Therapists steer a walking exoskeleton from pads of four push buttons. This is the button that the finger presses.

Heights are from the outer face of the panel, negative inward:
- The panel is 3 mm thick, with an 18.4 mm hole for each button.
- Behind it is a pocket of 20.6 mm diameter.
- A small switch in the pocket's middle has its plunger's top at -5.0. It travels 0.25 mm and takes 5 N.
- The button must not fall out, must not hold the switch down, and must not be pressed by a flat hand laid on the panel.

It has to slide freely without grease and stand disinfectant. Each machine has three pads, so 600 buttons a year.

Acetal slides dry on metal and printed nylon, and it turns cleanly. At 600 a year a bar lathe makes this small round shape without a mould.

The stem is 18 mm in diameter, 0.2 mm clear all round in the panel's hole. Its face lies at -0.8, so a flat hand lands on the panel and only a fingertip reaches the button. The edge is chamfered 0.5.

Behind the panel a collar of 20 mm diameter keeps the button in; it has 0.3 mm clearance in the pocket. The collar runs from -3.2 to -5.0. Its flat underside just meets the switch's plunger, and the 0.2 mm between collar and panel is play that makes sure the switch is never preloaded. The whole button is 4.2 mm high. A blind recess, 5 mm wide and 1.5 deep, marks the middle of the face.

CAD program (CadQuery, mm):

```python
"""Key."""

import cadquery as cq

KEY_D = 18
KEY_DEPTH = 6.6
KEY_PLAY = 0.2
KEY_SUNK = 0.8
SWITCH_HEIGHT = 1.6

foot, rim = SWITCH_HEIGHT - KEY_DEPTH, -3 - KEY_PLAY

key = (
    cq.Workplane("XY", origin=(0, 0, foot))
    .circle(KEY_D / 2 + 1)
    .extrude(rim - foot)
    .faces(">Z")
    .workplane()
    .circle(KEY_D / 2)
    .extrude(-KEY_SUNK - rim)
    .faces(">Z")
    .edges()
    .chamfer(0.5)
    .faces(">Z")
    .workplane()
    .hole(2 * 2.5, 1.5)
)

result = key
```
